A drink serving robot's gripper closes on a paper cup from two sides, and this is the finger on its right jaw. Measured along the tool from the mounting face, the gripper's body ends at 85, and the steel jaw ends at 107, with its outer face 18 mm from the tool's axis and M3 threads at 94 and 102; the cup's upright axis is at 147, and the tool's axis meets the cup 38 mm above its foot, where it is 64 mm across and widens upward by 6.2° a side. The jaw swings open 25° about a pivot at 76, and presses with 8 N at the cup; the finger gets splashed and wiped, and 60 are needed a year.

To centre a cup that is never set down quite true, the finger ends in a V with flanks at 35° to the tool's axis. Both flanks lean by the cup's 6.2°, so they touch the card along their full 18 mm height and do not dent it with an edge. That lean makes the finger right-handed.

It is milled from black acetal, which takes up hardly any water and is soft against the cup. A profile cut from 18 mm plate needs no tooling, and the inner corners have 4.5 mm radii for the cutter.

The root is 8 mm thick and lies on the jaw's outer face under two M3 screws. Behind the V's outer flank the wall is 5 to 7 mm, and behind the inner one it thickens toward the root to about 16 mm. With 8 N at the cup the bending stress is only about 2 MPa. The tip ends near 175, past the point where the cup touches the outer flank.

The model, in build123d:

```python
"""Right finger. Both flanks lean as the cup's wall does, and touch it over their whole height.

x runs along the tool from the mounting face, y to the left and z up, both from the tool's axis.
The finger is drawn on the left and then mirrored to the right.
"""

import math
from collections import namedtuple
from build123d import *

STOCK = 2  # on machined faces
LEAD_IN = 0.5
GRIPPER_END = 85
JAW_PIVOT = (76, 14)
JAW_END = 107
JAW_T = 8
JAW_SCREWS = (94, 102)
FINGER_H, FINGER_T, FINGER_THIN, FINGER_TIP, FINGER_R = 18, 8, 6, 174, 4.5
FINGER_V = 35  # each flank against the tool's axis: steeper than friction, so that the cup is drawn to the middle
CUP_X, CUP_TOP_D, CUP_FOOT_D, CUP_H, CUP_DROP = 147, 80, 56, 92, 38
DOWN = (Align.CENTER, Align.CENTER, Align.MAX)
PITCH = {2.5: 0.45, 3: 0.5, 4: 0.7, 5: 0.8, 6: 1, 8: 1.25}
TAP_DRILL = {2.5: 2.05, 3: 2.5, 4: 3.3, 5: 4.2, 6: 5, 8: 6.8}
CLEAR = {2.5: 2.9, 3: 3.4, 4: 4.5, 5: 5.5, 6: 6.6, 8: 9}


def side(z):
    """Looks up; sketch (x, y)."""
    return Plane.XY.offset(z)


def above(y):
    """Looks left; sketch (x, -z)."""
    return Plane((0, y, 0), (1, 0, 0), (0, 1, 0))


def below(y):
    """Looks right; sketch (x, z)."""
    return Plane((0, y, 0), (1, 0, 0), (0, -1, 0))


def polar(r, angle, centre=(0, 0)):
    return centre[0] + r * math.cos(math.radians(angle)), centre[1] + r * math.sin(math.radians(angle))


def outline(points, radius=0, inset=0):
    area = sum(a[0] * b[1] - a[1] * b[0] for a, b in zip(points, [*points[1:], points[0]]))
    with BuildSketch() as s:
        Polygon(*(points if area > 0 else points[::-1]), align=None)
        if inset:
            offset(amount=-inset, kind=Kind.INTERSECTION)
        if radius:
            fillet(s.vertices(), radius)
    return s.sketch


def discs(d, *spots):
    with BuildSketch() as s:
        with Locations(*(spots or [(0, 0)])):
            Circle(d / 2)
    return s.sketch


def prism(plane, sketch, height, mode=Mode.ADD):
    """Extrudes a sketch from a plane; a negative height goes behind it."""
    return extrude(plane * sketch, abs(height), dir=plane.z_dir * math.copysign(1, height), mode=mode)


Cut = namedtuple("Cut", "kind plane where size depth note")


def drill(plane, spots, d, depth, note):
    return Cut("drill", plane, spots, d, depth, note)


def machine(cuts):
    for cut in cuts:
        if cut.kind == "face":
            prism(cut.plane, cut.where, 3 * STOCK, Mode.SUBTRACT)
        elif cut.kind in ("pocket", "walls"):
            prism(cut.plane, cut.where, -cut.depth, Mode.SUBTRACT)
        elif cut.kind != "lead-in":
            prism(cut.plane, discs(cut.size, *cut.where), -cut.depth, Mode.SUBTRACT)
        if cut.kind == "tap":
            prism(cut.plane, discs(TAP_DRILL[cut.size], *cut.where), -cut.depth - 2 * PITCH[cut.size], Mode.SUBTRACT)
        if cut.kind == "blind ream":
            prism(cut.plane, discs(cut.size - 0.2, *cut.where), -cut.depth - 0.5, Mode.SUBTRACT)
        if cut.kind == "countersink":
            with Locations(cut.plane), Locations(*cut.where):
                Cone(cut.size / 2, cut.size, cut.size / 2, align=DOWN, mode=Mode.SUBTRACT)
        if cut.kind in ("bore", "lead-in"):
            with Locations(cut.plane), Locations(*cut.where):
                Cone(cut.size / 2, cut.size / 2 + LEAD_IN, LEAD_IN, align=DOWN, mode=Mode.SUBTRACT)


def cup_radius(height):
    return CUP_FOOT_D / 2 + (CUP_TOP_D - 4 - CUP_FOOT_D) / 2 * height / CUP_H


def flank(r, x):
    """A point of the V that touches a circle of radius r about the cup's axis; x along the tool, y outward."""
    return x, r / math.cos(math.radians(FINGER_V)) - abs(x - CUP_X) * math.tan(math.radians(FINGER_V))


def finger_blank(hand):
    """A crook, as wide inside as the cup is at its lower edge."""
    r, root, start = cup_radius(CUP_DROP - FINGER_H / 2), JAW_PIVOT[1] + JAW_T / 2, GRIPPER_END + 4
    back = cup_radius(CUP_DROP) + FINGER_THIN
    heel = CUP_X - (flank(r, CUP_X)[1] - root) / math.tan(math.radians(FINGER_V))
    tip = flank(r, FINGER_TIP - 3)
    points = [(start, root), (heel, root), flank(r, CUP_X), tip, polar(back - r, 90 - FINGER_V, tip), flank(back, CUP_X),
              (JAW_END + 9, root + 19), (JAW_END + 1, root + FINGER_T), (start, root + FINGER_T)]
    with BuildSketch() as s:
        add(outline([(x, hand * y) for x, y in points]))
        fillet(s.vertices().filter_by_position(Axis.X, JAW_END, CUP_X + 1), FINGER_R)
        fillet(s.vertices().sort_by(Axis.X)[:2] + s.vertices().sort_by(Axis.X)[-2:], 2)
    return s.sketch


def finger_vee(hand, z):
    """What is cut away for the cup at a height."""
    r = cup_radius(CUP_DROP + z)
    return outline([(x, hand * y) for x, y in (flank(r, CUP_X + dx) for dx in (-50, 0, 50))], FINGER_R)


def finger_cuts(hand):
    reach = JAW_PIVOT[1] + JAW_T / 2 + FINGER_T
    return [drill(above(reach) if hand > 0 else below(-reach), [(x, 0) for x in JAW_SCREWS], CLEAR[3], FINGER_T, "jaw screws")]


hand = -1

with BuildPart() as p:
    extrude(finger_blank(1), FINGER_H / 2, both=True)
    loft([side(z) * finger_vee(1, z).face() for z in (-FINGER_H / 2, FINGER_H / 2)], ruled=True, mode=Mode.SUBTRACT)
    machine(finger_cuts(1))
    if hand < 0:
        mirror(about=Plane.XZ, mode=Mode.REPLACE)

result = p.part
```
